- Purpose: a core inside the grip of a breaker's handle. It passes the hand's force from the moulded grip to the steel yoke that works the mechanism.
- Datum: the top face of the yoke's bridge.
- Yoke: bridge 2 mm thick and 14 mm wide in the direction of throw, with a 4.5 mm hole in its middle. The part stays in it for good. A spring bar passes 5 mm below the bridge.
- Grip: brittle moulded polyester, pushed on from above after the part is fixed. Its foot also grips the bridge's edges. Its hollow is 8 mm wide in the direction of throw at the bridge and 30 mm across. It closes by 3° per side and is 28.5 mm deep. The grip ends at 33.5 mm.
- Load: about 60 N at the grip's end, both ways (estimate).
- 2,000 a year.

A straight pin would touch the tapered hollow only at one end. The stem is therefore a cone with the hollow's own 3° per side, from 8 mm at the bridge to 6.5 mm at its tip. It bears on the grip over its whole 14 mm, half the hollow's depth, and spreads the force in the brittle moulding.

At the bridge the hand's moment is 60 N × 33.5 mm = 2.0 N·m. In the 8 mm root, with no help from the grip's foot, that is 40 MPa. The 4.5 mm tenon, taken alone, would see 225 MPa. The root's flat shoulder has to sit hard on the bridge to relieve it, so the riveted joint needs a test with repeated throws.

The tenon is upset under the bridge to a head of 6.5 mm diameter and 0.8 mm height, well clear of the spring bar. That needs a steel soft enough to spread cold, hence C10C. The stem is turned and parted from bar, which gives taper and shoulder in one clamping, and zinc plated before riveting.

The model, in OpenSCAD:

```openscad
// Handle stem. Riveted into the yoke's bridge. It tapers like the hollow of the grip, and takes the hand's force.

$fn = 96;

SHUT_OFF = 3;
TENON_HEAD_H = 0.8;
FRAME_T = 2;
GRIP_CORE = [8, 30];
STEM_L = 14;
STEM_TENON = 4.5;
STEM_HEAD_D = 6.5;
STEM_TIP = GRIP_CORE[0] - 2 * STEM_L * tan(SHUT_OFF);

upset = true;
eps = 0.01;

// Reaches down from z = 0, and a little up into the stem.
module tenon(length) {
    translate([0, 0, -length])
        cylinder(d = STEM_TENON, h = length + eps);
}

module stem() {
    cylinder(d1 = GRIP_CORE[0], d2 = STEM_TIP, h = STEM_L);
    if (upset) {
        tenon(FRAME_T + eps);
        translate([0, 0, -FRAME_T - TENON_HEAD_H])
            cylinder(d = STEM_HEAD_D, h = TENON_HEAD_H);
    } else {
        tenon(FRAME_T + TENON_HEAD_H * pow(STEM_HEAD_D / STEM_TENON, 2));
    }
}

stem();
```
